- Front half of the cover round a humanoid's left shin, seen by the public; white.
- Datum: the knee axis. The ankle axis is 355 mm below it.
- The back half is fixed to the leg and meets this one on the plane through both axes. It has four 2.6 mm screw ways: 32 mm to either side at 69 mm down, and 22 mm inward and 26 mm outward at 205 mm down.
- Round caps of 66 mm sit on the knee axis at both sides, and the knee folds 110 degrees.
- A rope runs down inside, its centre 39 mm ahead of the plane at the knee and 30.5 mm at the ankle. A 7 mm tensioner on it, 30 mm long, moves 24 mm either way from 130 mm down.
- The foot pitches 45 degrees both ways under the lower edge.
- It bears only knocks and handling. 30 a year.

A curved shell at 30 a year doesn't pay for a mould, so it is printed in PA12 powder and painted white. The wall is 1.8 mm.

The rope sets the depth. The front stands 45 mm ahead of the plane at the knee and 37 mm at its lower edge, which leaves about 1 mm at the moving tensioner. A slimmer shin would rub there.

At the top a 68 mm round cut passes the knee caps with 1 mm of room. At the bottom the edge arches up to 299 mm below the knee, 56 mm above the ankle axis, so that the instep can rise under it. Beside the ankle the cover runs on down to 322 mm in narrow tongues, which cover the sides of the shin.

Four 7.5 mm bosses take tapping screws from behind. The front therefore shows no screws, and comes off without disturbing the back half.

The model, in CadQuery:

```python
"""Shin front left."""

import math
import cadquery as cq

WALL = 1.8
SEAM = 0.5
SHIN_ROWS = ((-322, -22, 23, -36, 36, 2.8), (-298, -21, 23, -37, 37, 2.8), (-205, -26, 30, -40, 41, 2.6), (-100, -35, 36, -43.5, 51, 2.6),
             (-50, -37, 37, -44.5, 50, 3), (-1, -37, 36, -45, 45, 3.4))


def polar(radius, angle):
    return radius * math.cos(math.radians(angle)), radius * math.sin(math.radians(angle))


def section(z, x0, x1, y0, y1, n):
    """A closed superellipse at height z."""
    points = []
    for k in range(24):
        c, s = polar(1, 37.5 + 15 * k)
        r = (abs(c) ** n + abs(s) ** n) ** (-1 / n)
        points.append(cq.Vector((x0 + x1 + (x1 - x0) * r * c) / 2, (y0 + y1 + (y1 - y0) * r * s) / 2, z))
    return cq.Wire.assembleEdges([cq.Edge.makeSpline(points, periodic=True, parameters=list(range(25)))])


def even(rows, count=14):
    """Rows at even steps, on curves that pass through the given ones and never overshoot them."""
    steps = [math.hypot(b[0] - a[0], max(abs(v - u) for u, v in zip(a[1:5], b[1:5]))) for a, b in zip(rows, rows[1:])]
    rates = [[(v - u) / h for u, v in zip(a, b)] for a, b, h in zip(rows, rows[1:], steps)]
    slopes = [rates[0], *([2 * p * q / (p + q) if p * q > 0 else 0 for p, q in zip(a, b)] for a, b in zip(rates, rates[1:])), rates[-1]]
    out = []
    for i in range(count):
        s, k = i * sum(steps) / (count - 1), 0
        while k < len(steps) - 1 and s > steps[k]:
            s, k = s - steps[k], k + 1
        t, h = s / steps[k], steps[k]
        out.append([(1 + 2 * t) * (1 - t) ** 2 * a + t * (1 - t) ** 2 * h * p + t * t * (3 - 2 * t) * b + t * t * (t - 1) * h * q
                    for a, b, p, q in zip(rows[k], rows[k + 1], slopes[k], slopes[k + 1])])
    return out


def skin(rows, wall=0.0):
    """A smooth solid through the rows; with a wall, the room inside it, which runs past its open ends."""
    rows = even(rows)
    if wall:
        near = [(rows[max(k - 1, 0)], rows[min(k + 1, len(rows) - 1)]) for k in range(len(rows))]
        rows = [[r[0], *(r[i] + wall * math.hypot(1, (b[i] - a[i]) / (b[0] - a[0])) * (1 if i % 2 else -1) for i in range(1, 5)), r[5]]
                for r, (a, b) in zip(rows, near)]
        rows[0][0] -= 0.2
        rows[-1][0] += 0.2
    return cq.Workplane(obj=cq.Solid.makeLoft([section(*r) for r in rows]))


KNEE_CAP_D = 66
SHIN_NECK = -49
SHIN_ARCH = ((6, -335), (20, -299), (70, -299), (70, -335))  # the cover is arched over instep and heel, and runs down beside the ankle in two tongues
SHIN_COVER_SCREWS = [(-32, SHIN_NECK - 20), (32, SHIN_NECK - 20), (-22, -205), (26, -205)]
SCREW_D = 2.2


def make_shin_front_left():
    # The skin, hollowed round its bosses.
    posts = cq.Workplane("XZ").pushPoints(SHIN_COVER_SCREWS).circle(7.5 / 2).extrude(60, both=True)
    cover = skin(SHIN_ROWS).cut(skin(SHIN_ROWS, WALL).cut(posts))

    # Room for the knee caps
    knee = cq.Workplane("YZ").circle(KNEE_CAP_D / 2 + 1).extrude(60, both=True)
    arch = (
        cq.Workplane("YZ", origin=(-30, 0, 0))
        .polyline([(-y, z) for y, z in SHIN_ARCH])
        .close()
        .extrude(60)
        .edges("|X")
        .fillet(12)
    )
    # Pilot holes for the tapping screws
    pilots = cq.Workplane("XZ").pushPoints(SHIN_COVER_SCREWS).circle(0.76 * SCREW_D / 2).extrude(7.5)
    cover = cover.cut(knee).cut(arch).cut(pilots)

    # The part of the cover in front of its parting
    back = cq.Workplane("XY").box(200, 200, 800, centered=(True, False, True)).translate((0, -SEAM / 10, 0))
    return cover.cut(back)


result = make_shin_front_left()
```
